- Job: guides a toothed track belt round one corner of a small crawler's track, free-running on a fixed axle.
- Datum: the outer face of the side frame.
- Belt: T10, 25 mm wide, mid-plane 29 mm from the datum. The pulley has 20 teeth, like the driven one.
- Two flange rings keep the belt on: 68 mm outside, 54.4 mm bore, 1.5 mm thick.
- Axle: 10 mm journal from a shoulder 5.5 mm off the datum. Two sealed bearings, 10 x 19 x 5 mm, sit at 5.5 to 10.5 and 20.5 to 25.5 mm. A spacer, 12.5 mm outside and 10 mm long, stands between their inner rings. A nut and washer follow outboard and clamp rings and spacer against the shoulder.
- Nothing may reach beyond 48 mm from the datum.
- Load: 130 N radial at the belt's mid-plane when the motor stalls.
- Wet soil and grit. 120 a year.

The belt pulls 6 mm outboard of the outer bearing's centre, so that bearing takes 130 × 21 / 15 = 182 N; the pair can stay small.

I turn the pulley from 6061 and mill the 20 grooves, 6.6 mm wide at the mouth with 50° between the flanks. The rim is bored to 50 mm, which leaves 2.2 mm under the grooves. A 2.3 mm web at the frame end joins it to a 23 mm boss. With the web there, the hollow opens outward, and the axle's nut sits inside the rim and is reached with a socket.

The boss is 20 mm long. Each bearing presses in from its own end against a 17 mm shoulder bore, so no circlips are needed. Each flange ring sits on a 54 mm seat, and a thin lip is swaged over it to 56 mm, which is more than the ring's bore. This needs no screws in a thin rim.

CAD program (CadQuery, mm):

```python
"""Idler pulley. z = 0 is the frame-side face of the inner flange ring, 14.5 mm from the datum; +z points outboard."""

import math
import cadquery as cq

EDGE = 0.3  # lead-in chamfer
PULLEY_TEETH = 20
PULLEY_OD = 61.8
PULLEY_WIDTH = 29
BELT_PITCH = 10
TOOTH_GAP = 6.6  # the mouth of the DIN 7721 groove, and the angle between its straight flanks
GAP_ANGLE = 50
GAP_ROOT_R = 2.6  # under the belt's teeth the root is the cutter's round
FLANGE_T = 1.5
FLANGE_SEAT = 54
LIP_D = 56
LIP_HEIGHT = 0.5
HOLLOW_D = 50
IDLER_WEB = 1.5
BOSS_D = 23
BOSS_HEIGHT = 11
# 6800-2RS
BEARING_OUTSIDE = 19
BEARING_WIDTH = 5
BEARING_SHOULDER_BORE = 17
BEARINGS_APART = 10
SEAT_PRESS = 0.015  # the seats are bored to N7


def polar(radius, angle, centre=(0, 0)):
    return centre[0] + radius * math.cos(math.radians(angle)), centre[1] + radius * math.sin(math.radians(angle))


def turned(profile):
    """Revolves corners (diameter, z) about z."""
    return cq.Workplane("XZ").polyline([(d / 2, z) for d, z in profile]).close().revolve(360, (0, 0), (0, 1))


GAP_START = 180 / PULLEY_TEETH
HALF_GAP = math.radians(GAP_ANGLE / 2)
GAP_APEX = math.sqrt(PULLEY_OD**2 - TOOTH_GAP**2) / 2 - TOOTH_GAP / 2 / math.tan(HALF_GAP)
GAP_REACH = GAP_ROOT_R / math.tan(HALF_GAP)  # from the apex to where the root round meets the flanks
GAP_ROOT = GAP_APEX + GAP_ROOT_R / math.sin(HALF_GAP) - GAP_ROOT_R
LIP_BLANK = LIP_HEIGHT * (LIP_D**2 - HOLLOW_D**2) / (FLANGE_SEAT**2 - HOLLOW_D**2)


def pulley_rim():
    """The toothed rim from its inner lip round the outside to its outer lip; the lips are swaged over the flanges."""
    end = [
        (HOLLOW_D, -LIP_HEIGHT),
        (LIP_D, -LIP_HEIGHT),
        (LIP_D, 0),
        (FLANGE_SEAT, 0),
        (FLANGE_SEAT, FLANGE_T),
        (PULLEY_OD, FLANGE_T),
    ]
    return end + [(d, PULLEY_WIDTH - z) for d, z in reversed(end)]


def bearing_seats(top, foot):
    """From the mouth at top, down over the shoulder to the other mouth."""
    bore = BEARING_OUTSIDE - SEAT_PRESS
    half = [(bore + 2 * EDGE, 0), (bore, EDGE), (bore, BEARING_WIDTH), (BEARING_SHOULDER_BORE, BEARING_WIDTH)]
    return [(d, top - z) for d, z in half] + [(d, foot + z) for d, z in reversed(half)]


BOSS_FOOT = BOSS_HEIGHT - (2 * BEARING_WIDTH + BEARINGS_APART)
BOSS_BACK = [
    (BOSS_D - 2 * EDGE, BOSS_FOOT),
    (BOSS_D, BOSS_FOOT + EDGE),
    (BOSS_D, -LIP_BLANK),
    (HOLLOW_D, -LIP_BLANK),
]

pulley = turned(
    [
        *pulley_rim(),
        (HOLLOW_D, IDLER_WEB),
        (BOSS_D, IDLER_WEB),
        (BOSS_D, BOSS_HEIGHT),
        *bearing_seats(BOSS_HEIGHT, BOSS_FOOT),
        *BOSS_BACK,
    ]
)

groove = (
    cq.Workplane("XY", origin=(0, 0, FLANGE_T))
    .moveTo(*polar(BELT_PITCH, GAP_ANGLE / 2, (GAP_APEX, 0)))
    .lineTo(*polar(GAP_REACH, GAP_ANGLE / 2, (GAP_APEX, 0)))
    .threePointArc((GAP_ROOT, 0), polar(GAP_REACH, -GAP_ANGLE / 2, (GAP_APEX, 0)))
    .lineTo(*polar(BELT_PITCH, -GAP_ANGLE / 2, (GAP_APEX, 0)))
    .close()
    .extrude(PULLEY_WIDTH - 2 * FLANGE_T)
    .val()
)
grooves = (
    cq.Workplane("XY")
    .polarArray(0, GAP_START, 360, PULLEY_TEETH)
    .eachpoint(lambda loc: groove.moved(loc), useLocalCoordinates=True)
)

result = pulley.cut(grooves)
```
